When a toy quadcopter hits a wall at 1.5 m/s, its 5.2 g battery should not knock against the front wall of its tray, nor rattle in flight. The battery's nose is 17 x 6 mm with rounded edges, flat over about 15.8 x 4.8 mm, and stops 0.68 mm from that wall at mid-height; a latch behind the battery holds it there. The user slides the battery in and out after every flight, so whatever fills the gap must stay in the tray. One is needed per craft, 200,000 a year.

The gap varies with the pouch and the moulding, so a hard stop would either rattle or keep the latch from closing. Foam takes up the difference. I choose 1 mm thickness: in the 0.68 mm gap it is squeezed by about a third, which presses the battery back against its latch and still leaves some travel for a bump.

The pad is 13 x 4 mm, inside the flat part of the nose, so the rounded edges don't roll it off the wall. Adhesive on one face only holds it to the tray, and the battery leaves freely. It is die cut from tape, with corners rounded by 1 mm so that they don't lift.

The model, in OpenSCAD:

```openscad
// Cell tape.

$fn = 96;

TAPE = [4, 13, 1];
SHEET_CORNER = 1;

module rounded_rectangle(size, r) {
    offset(r = r)
        square([size[0] - 2 * r, size[1] - 2 * r], center = true);
}

linear_extrude(height = TAPE[2])
    rounded_rectangle([TAPE[0], TAPE[1]], SHEET_CORNER);
```
